Needed: 100,000 covers a year for the electronics of a palm-sized quadcopter. The cover comes off by hand for service and stays on in flight and in falls. Datum: craft centre, heights from the arms' centreline, mm.

- Four arms leave at 45° to the nose, each 3.5 wide × 5 high with 0.4 corner radii. They are the only support.
- Under it: a board 30 square with its top at +5.9, and wires arching to +12 near the middle. The battery's wires bend down over one side of the board, from +11 at 17 from the centre to +6 at 21.5.
- The frame's sockets enclose the arms out to 21 from the centre, up to +3.5.
- The battery, 25 wide with its top at −4.1, slides in from the rear beneath the cover's edge.
- A fixed blade on the frame, 1 thick, points rearward to 27.3 from centre. Near its end its top is at −0.8. The cover must fit only with its battery opening at that side.
- Propeller tips sweep to within 39 of the centre. Nothing above +27.
- Glossy, and as light as possible.

With only the arms to hold it, the cover has to snap over them. Polypropylene flexes repeatedly without cracking and is light, and injection moulding in a polished tool gives the gloss.

The dome is 53 across, which clears the board's corners and, by about 0.6, the battery's wires, and stays over 12 from the blades. Its wall is 0.6. With roughly 4,000 mm² of surface, each extra 0.1 would add about 0.4 g.

Four keyhole notches sit over the arms. The arch of each rests on the arm's two upper corners, which sets the height. Below, two barbs close to a 2.8 throat under the 3.5 arm, so each hooks about 0.35 under the arm's rounded lower edge; that hold must be tested. Because the wall leans, core and cavity form the notches between them and no slides are needed.

The rear edge is cut away 26 wide for the battery. Above that cut a narrow keyway clears the frame's blade. Turned any other way, the rim lands on the blade and the barbs cannot close.

The model, in FreeCAD:

```python
"""Canopy. The nose points to -y, and the arms' centreline is at z = 27.5."""

import math
import FreeCAD as App
import Part
from FreeCAD import Vector

ARMS = {"front left": 225, "front right": 315, "rear right": 45, "rear left": 135}
BOOM_W, BOOM_H, BOOM_CORNER = 3.5, 5, 0.4
BOOM_Z = 27.5
CANOPY_R, CANOPY_RIM, CANOPY_TOP = 26.5, 22.4, 46.5
CANOPY_WALL = 0.6
CANOPY_WAIST, CANOPY_SHOULDER = (25.8, 37.4), (15.2, CANOPY_TOP)  # the curve's two handles: radius, height
PIP_D, PIP_H = 1.6, 0.1
NOTCH_W, NOTCH_THROAT, NOTCH_MOUTH, NOTCH_BARB_H = 3.8, 2.8, 3.6, 0.6
HATCH_W, HATCH_TOP = 26, 23.9  # the cell passes under the rear rim
KEYWAY_W, KEYWAY_TOP = 1.6, 27.2  # takes the frame's tail
FRAME_SOCKET_R = 21


def dome(inset):
    """The canopy's body, set in from its outer face."""
    rim, crown = Vector(CANOPY_R - inset, 0, CANOPY_RIM), Vector(0, 0, CANOPY_TOP - inset)
    curve = Part.BezierCurve()
    curve.setPoles([
        rim,
        Vector(CANOPY_WAIST[0] - inset, 0, CANOPY_WAIST[1] - 0.55 * inset),
        Vector(CANOPY_SHOULDER[0] - 0.55 * inset, 0, CANOPY_SHOULDER[1] - inset),
        crown,
    ])
    sides = Part.makePolygon([crown, Vector(0, 0, CANOPY_RIM), rim])
    profile = Part.Face(Part.Wire([curve.toShape()] + sides.Edges))
    return profile.revolve(Vector(0, 0, 0), Vector(0, 0, 1), 360)


def canopy_notches():
    """Four keyholes: the arch rests on a boom's upper corners, and two barbs close under it."""
    under, r = BOOM_Z - BOOM_H / 2 - 0.03, NOTCH_W / 2
    spring = BOOM_Z + BOOM_H / 2 - BOOM_CORNER - math.sqrt((r - BOOM_CORNER) ** 2 - (BOOM_W / 2 - BOOM_CORNER) ** 2)
    side = [(NOTCH_MOUTH / 2, CANOPY_RIM), (NOTCH_THROAT / 2, under - NOTCH_BARB_H), (NOTCH_THROAT / 2, under - 0.15), (r + 0.05, under + 0.1), (r, spring)]
    points = [Vector(FRAME_SOCKET_R, y, z) for y, z in [(-y, z) for y, z in side[::-1]] + side]
    arch = Part.Arc(points[-1], Vector(FRAME_SOCKET_R, 0, spring + r), points[0])
    profile = Part.Face(Part.Wire(Part.makePolygon(points).Edges + [arch.toShape()]))
    notch = profile.extrude(Vector(CANOPY_R + 1 - FRAME_SOCKET_R, 0, 0))
    return Part.makeCompound([notch.rotated(Vector(0, 0, 0), Vector(0, 0, 1), angle) for angle in ARMS.values()])


def canopy_hatch():
    """The way in for the cell, with a keyway above it: turned any other way, the rim lands on the frame's tail and the canopy won't latch."""
    side = [(HATCH_W / 2 + 0.5, CANOPY_RIM), (HATCH_W / 2, HATCH_TOP), (KEYWAY_W, HATCH_TOP), (KEYWAY_W / 2, KEYWAY_TOP)]
    points = [Vector(x, CANOPY_R + 1, z) for x, z in side + [(-x, z) for x, z in side[::-1]]]
    profile = Part.Face(Part.makePolygon(points + points[:1]))
    return profile.extrude(Vector(0, -CANOPY_R / 3, 0))


canopy = dome(0)
pip = Part.makeCylinder(PIP_D / 2, CANOPY_WALL / 2 + PIP_H, Vector(0, 0, CANOPY_TOP - CANOPY_WALL / 2))
canopy = canopy.fuse(pip)  # the gate's mark
canopy = canopy.cut(dome(CANOPY_WALL))
canopy = canopy.cut(canopy_notches())
canopy = canopy.cut(canopy_hatch())

result = canopy
Part.show(result)
```
